Loose leads pass close to a robot's track gears. This part keeps them out and the grease in. Origin: the layshaft's axis, on the motor casing's face; x points to the output gear, z away from the casing.

- Room in z: 14 mm, between the casing and a gear plate on two 7 mm posts at x -13.9, y ±17.7.
- Output gear at x 27: 45.8 mm across at z 6.7 to 11.2; its 16 mm hub runs on to z 14. Hold it loosely until its axle is fitted.
- Layshaft: wheel 34.7 mm across at z 1 to 4.5; pinion 10.6 mm across up to z 13. The motor's pinion reaches y 19.6 at x 13.4.
- Hull's end wall at x 51.
- A circuit board reaches z 5.5 from x 27.5 on, at y 11.7 to 13.3, or mirrored in y.
- Guide a 1.2 mm sensor lead across the outside at x 39.1.
- 1000 a year.

A thin open box with a curved wall suits moulding, and PA6 stands the grease. Walls and floor are 1.2 mm.

The floor lies under the gear plate and the middle of the wall reaches the casing, so the guard is trapped between the two, with notches round the posts. Elsewhere the wall stops at z 6: at the back it must pass over the layshaft's wheel, and in front over the circuit board.

The output gear's teeth come within 1.1 mm of the hull's end wall. No wall fits there, so the front is open and the hull closes it. A 16.8 mm hole in the floor holds the gear's hub with 0.4 mm all round, and a 12 mm hole clears the pinion.

Two ribs, 1.3 mm apart at their feet, take the sensor lead, which is glued in. The post notches and front opening lean 3 degrees, because the mould's halves shut on each other there.

The part in build123d (millimetres):

```python
"""Gear guard. Shuts the gears off from the leads and keeps their grease in. It sits on the gear plate's posts, clamped between plate and casing, and holds the output gear until the axle is in.
x and y are as in the brief, but z counts from the robot's middle: the casing's face (CHEEK_OUT) lies at z 32, so every z here is the brief's plus 32."""

import functools
import math
from build123d import *

WHEELBASE = 165
FRONT_Y = WHEELBASE / 2
IN_Y = 106.5
CLIFF_X = 48.9
SHUT_OFF = 3  # the lean of a moulding's openings, where its mould's halves shut on each other
COVER_DRAFT = 2
SECOND_STAGE = (0.6, 15, 75)
SHIFT = 0.3


def centres(stage):
    return stage[0] * (stage[1] + stage[2]) / 2


def polar(centre, radius, angle):
    return centre[0] + radius * math.cos(math.radians(angle)), centre[1] + radius * math.sin(math.radians(angle))


LAY_Y = FRONT_Y - centres(SECOND_STAGE)
CHEEK_OUT = 32
POST_R = 22.5
POST_ANGLE = 128
POST_D = 7
POSTS = [polar((0, 0), POST_R, s * POST_ANGLE) for s in (-1, 1)]
PLATE_X = 46
GEAR_HUB_D = 16
NEST_PLAY = 0.4
GUARD_T, GUARD_R, GUARD_SHORT_X, CLIFF_LEAD_Y = 1.2, 24, 38, 94.6
DOWN = (Align.CENTER, Align.CENTER, Align.MAX)


def outline(points):
    """A flat face through corners (x, y) or (x, y, radius)."""
    with BuildSketch(mode=Mode.PRIVATE) as sketch:
        corners = [p[:2] for p in points]
        area = sum(a[0] * b[1] - a[1] * b[0] for a, b in zip(corners, corners[1:] + corners[:1]))
        Polygon(*(corners if area > 0 else corners[::-1]), align=None)
        for x, y, radius in (p for p in points if len(p) > 2):
            fillet(sketch.vertices().sort_by_distance((x, y, 0))[0], radius)
    return sketch.sketch


def prism(plane, points, start, end, taper=0):
    """An outline on a plane, extruded from start to end along its normal, and drafted by taper, which narrows it toward end."""
    with BuildPart(mode=Mode.PRIVATE) as part:
        with BuildSketch(plane.offset(start)):
            add(outline(points))
        extrude(amount=end - start)
        if taper:
            walls = [f for f in part.faces() if abs(f.normal_at().dot(plane.z_dir)) < 0.5]
            draft(walls, plane.offset(start), taper if end > start else -taper)
    return part.part


def tip_d(module, teeth, shift=0):
    return module * (teeth + 2 + 2 * shift)


def at_height(points, z):
    return [Location((x, y, z)) for x, y in points]


def slab(size, corner, z0, z1, taper=COVER_DRAFT, at=(0, 0)):
    """A drafted block with round corners, of that size at z0."""
    corners = [(at[0] + s * size[0] / 2, at[1] + e * size[1] / 2, corner) for s, e in ((-1, -1), (1, -1), (1, 1), (-1, 1))]
    return prism(Plane.XY, corners, z0, z1, taper)


POST_L = PLATE_X - CHEEK_OUT
GUARD_BACK, GUARD_FLOOR, GUARD_NOTCH_R = -15.5, PLATE_X - GUARD_T, POST_D / 2 + 0.05


def guard_plan(inset):
    """Round the output gear, and back to the gear plate's posts."""
    r, at_post = GUARD_R + GUARD_T - inset, POSTS[1][1] + POST_D / 2 + GUARD_T + 0.4 - inset
    half = [(GUARD_BACK + inset, at_post), (10, r, 30), (FRONT_Y - LAY_Y + r, r, r - 0.1)]
    return half + [(p[0], -p[1], *p[2:]) for p in half[::-1]]


@functools.cache
def guard_room():
    """The guard's hollow, and all beyond its rim: the wall is short past the lay wheel and the drive board, and the hull's end wall closes it in front."""
    gear_y, far = FRONT_Y - LAY_Y, 100
    rim = [(-far, GUARD_SHORT_X), (GUARD_BACK + 2, GUARD_SHORT_X), (GUARD_BACK + 4, CHEEK_OUT), (gear_y - 3, CHEEK_OUT), (gear_y - 1, GUARD_SHORT_X), (far, GUARD_SHORT_X), (far, 0), (-far, 0)]
    with BuildPart(mode=Mode.PRIVATE) as room:
        add(prism(Plane.XY, guard_plan(GUARD_T), GUARD_FLOOR, CHEEK_OUT - 1, -0.6))
        add(prism(Plane.XZ, rim, -far, far))
        add(prism(Plane.XY, [(gear_y + 15, 7), (gear_y + 15, -7), *[polar((gear_y, 0), GUARD_R + 6, s * 25) for s in (-1, 1)]], GUARD_FLOOR, CHEEK_OUT, -SHUT_OFF))
        with Locations(*at_height(POSTS, PLATE_X)):
            Cone(GUARD_NOTCH_R + POST_L * math.tan(math.radians(SHUT_OFF)), GUARD_NOTCH_R, POST_L, align=DOWN)
    return room.part


gear_y = FRONT_Y - LAY_Y
with BuildPart() as guard:
    add(prism(Plane.XY, guard_plan(0), PLATE_X, CHEEK_OUT, -0.6))
    with Locations((IN_Y - 0.5 - LAY_Y, 0, PLATE_X)):
        Box(5, 2 * GUARD_R, PLATE_X - CHEEK_OUT, align=(Align.MIN, Align.CENTER, Align.MAX), mode=Mode.SUBTRACT)
    add(guard_room(), mode=Mode.SUBTRACT)
    with BuildSketch(Plane.XY.offset(GUARD_FLOOR)):
        Circle(tip_d(*SECOND_STAGE[:2], SHIFT) / 2 + 0.7)
        with Locations((gear_y, 0)):
            Circle(GEAR_HUB_D / 2 + NEST_PLAY)
    extrude(amount=GUARD_T, mode=Mode.SUBTRACT)
    # The cliff sensor's lead is glued in between two ribs
    add([slab((GUARD_T, 16), 0.4, PLATE_X, CLIFF_X + 1.2, 1, (CLIFF_LEAD_Y - LAY_Y + s * (GUARD_T + 1.3) / 2, 0)) for s in (-1, 1)])

result = guard.part
```
